A wearer drives one finger of a mechanical hand with his own ring and little fingers together, and this piece ties them to the lever beside his hand. The lever is 5 mm thick and about 12 mm wide at the place of the joint, where it has an M4 thread 22 mm from its pivot. The fingers lie on its inner face. A push rod 2 mm thick passes along the same face with the hand open, and needs the room from 4.3 mm behind the thread's axis. The wearer's middle finger moves freely just beyond the little room that the two fingers leave, and in a fist other rings pass in front. The lever may be loaded with 2.5 N m. It is used dry, against bare skin, in 30 hands a year.

At 22 mm from the pivot the fingers press with 2.5 N m / 22 mm = 114 N, and most of it acts well to the side of the lever. The piece is a gusseted band of PA12, printed from powder, which gives rounded edges against the skin and needs no tool for 30 a year.

The opening is 22 by 38 mm, for two fingers side by side. The band is 11 mm wide and 4.5 mm thick. It thins to 2.8 mm at the far end, where the middle finger passes.

A straight gusset on the closing side leads the load to the lever. There the pad lies flat on the face and a lip hooks over the edge, so the single M4 screw need not stop the loop from turning. The screw is countersunk inside the opening, and a 3.2 mm hole in the far wall admits the key.

Behind the screw the pad is cut back by 2.6 mm for the push rod.

CAD program (FreeCAD, mm):

```python
"""Finger loop. For the operator's last two fingers, on the left; the middle finger passes between ring and loop."""

import FreeCAD as App
import Part
from FreeCAD import Vector
from math import acos, atan2, cos, hypot, radians, sin

ROD_T = 2
LEVER_T, LEVER_R, LEVER_END_R = 5, 6.5, 5.5
KNUCKLE_LEVER = (39, 22, 135)
LOOP = (22, 16, 4.5, 11, 5.5)
RING_FRONT, RING_END, RING_CORNER = 13.3, 2.8, 3  # the rings stand back, so that they pass each other in a fist, and are thin between the fingers
RING_LIP = 2.5
ROD_PASS = 4.3


def belt(*circles):
    """The outline of a belt round circles (u, v, radius), which are listed anticlockwise."""
    runs = []
    for (u, v, r), (s, t, q) in zip(circles, circles[1:] + circles[:1]):
        out = atan2(t - v, s - u) - acos((r - q) / hypot(s - u, t - v))
        runs.append((out, Vector(u + r * cos(out), v + r * sin(out), 0), Vector(s + q * cos(out), t + q * sin(out), 0)))
    edges = []
    for (u, v, r), (before, _, start), (out, leave, arrive) in zip(circles, runs[-1:] + runs[:-1], runs):
        half = before + (out - before) % radians(360) / 2
        middle = Vector(u + r * cos(half), v + r * sin(half), 0)
        edges += [Part.Arc(start, middle, leave).toShape(), Part.makeLine(leave, arrive)]
    return Part.Face(Part.Wire(edges))


def along_z(face, z0, z1):
    return face.translated(Vector(0, 0, z0)).extrude(Vector(0, 0, z1 - z0))


def block(x0, x1, y0, y1, z0, z1):
    return Part.makeBox(x1 - x0, y1 - y0, z1 - z0, Vector(x0, y0, z0))


def hole(part, start, way, d, depth, lead=0):
    part = part.cut(Part.makeCylinder(d / 2, depth, start, way))
    if lead:
        part = part.cut(Part.makeCone(d / 2 + lead, d / 2, lead, start, way))
    return part


def ring_band(bore, stretch, wall, band, pad, root, back):
    """The band round the operator's finger, which lies along z on the -x side of a lever; its gusset runs straight from the closing side to the root."""
    r, corner = bore / 2 + wall, root - RING_CORNER
    x, y = -LEVER_T / 2 - pad - bore / 2, r - RING_FRONT
    rounds = [(x - stretch + wall - RING_END, y, r), (corner, RING_CORNER - RING_FRONT, RING_CORNER), (corner, back - RING_CORNER, RING_CORNER), (x, y, r)]
    outside = along_z(belt(*rounds), -band / 2, band / 2)
    slot = along_z(belt((x - stretch, y, bore / 2), (x, y, bore / 2)), -band / 2, band / 2)
    part = outside.cut(slot)
    rims = [e for e in part.Edges if abs(e.CenterOfMass.z) > band / 2 - 0.01]
    return part.makeFillet(0.7, rims)


def finger_ring(ring, lever):
    """Its pad lies on the lever, and its lip on the lever's edge; the screw goes in from inside the ring."""
    (bore, stretch, wall, band, pad), face = ring, -LEVER_T / 2
    edge = LEVER_R - (LEVER_R - LEVER_END_R) * (lever[1] - band / 2) / lever[0] + 0.1
    inside = Vector(face - pad, 0, 0)
    part = ring_band(*ring, face, RING_FRONT)
    part = part.fuse(block(face - 1, face + 3, -edge - RING_LIP, -edge, -band / 2, band / 2))
    part = part.fuse(block(face - 1, face, -edge, edge, -band / 2, band / 2)).removeSplitter()
    rod = block(face - ROD_T - 0.6, face + 2, ROD_PASS, bore, -band / 2, band / 2)
    rod = rod.makeFillet(1.2, [e for e in rod.Edges if e.BoundBox.ZLength > band / 2])
    part = part.cut(rod)
    part = hole(part, inside, Vector(1, 0, 0), 4.5, pad, 2.25)
    part = hole(part, inside, Vector(-1, 0, 0), 9, 4)
    part = hole(part, inside, Vector(-1, 0, 0), 3.2, bore + stretch + wall)  # for the key
    return part.removeSplitter()


result = finger_ring(LOOP, KNUCKLE_LEVER).mirror(Vector(0, 0, 0), Vector(1, 0, 0))
Part.show(result)
```
